- Function: a fixed catch on which a keyholed steel stay hooks, to hold up a tilted table top.
- Datum: front face of the support plate, on the stud's axis.
- Support plate: 2 mm steel with a 12.3 mm hole. The stud is fitted from behind and permanently fixed there.
- Stay: 1.5 mm thick, with slots 7 mm wide that open into 15 mm eyes. It can sit 1.5 mm to either side. A light spring presses it towards the plate.
- The stay doesn't lie quite flat: at the stud its front face stands up to 4.2 mm from the datum.
- The stay must slide into place by itself, and must not come to rest on the stud's end.
- Load: 265 N downwards from the stay.
- Quantity: 1,000 a year.

Everything here is round, so it is turned from mild steel bar, S235, which also welds well.

From the back: a 15 mm flange, 2 mm thick, stops against the plate and takes the weld. A 12 mm body fills the plate's thickness and ends flush, so the stay meets no step. The neck is 6 mm in diameter and 5 mm long, which leaves 0.8 mm beyond the stay's furthest position. Even with the load at the neck's far end, bending is 265 x 5 / 21.2 mm³ = 63 MPa.

The head is 11 mm wide. It overlaps a 7 mm slot by 2 mm on each side, and passes a 15 mm eye with 2 mm to spare, more than the stay's 1.5 mm of side play. From there it tapers at 45 degrees to a 4 mm tip. That is narrower than the slot, so the stay can't perch on it.

CAD program (OpenSCAD, mm):

```openscad
// Catch stud. Goes through the support plate from behind, where its flange is welded; z = 0 is the plate's face.

$fn = 96;

SHEET_T = 2;
STUD_HEAD_D = 11;
STUD_HEAD_H = 3.5;
STUD_TIP_D = 4;
STUD_NECK_D = 6;
STUD_NECK_L = 5;
STUD_BODY_D = 12;
STUD_FLANGE_D = 15;

rotate_extrude()
    polygon([
        [0, -2 * SHEET_T],
        [STUD_FLANGE_D / 2, -2 * SHEET_T],
        [STUD_FLANGE_D / 2, -SHEET_T],
        [STUD_BODY_D / 2, -SHEET_T],
        [STUD_BODY_D / 2, 0],
        [STUD_NECK_D / 2, 0],
        [STUD_NECK_D / 2, STUD_NECK_L],
        [STUD_HEAD_D / 2, STUD_NECK_L],
        [STUD_TIP_D / 2, STUD_NECK_L + STUD_HEAD_H],
        [0, STUD_NECK_L + STUD_HEAD_H],
    ]);
```
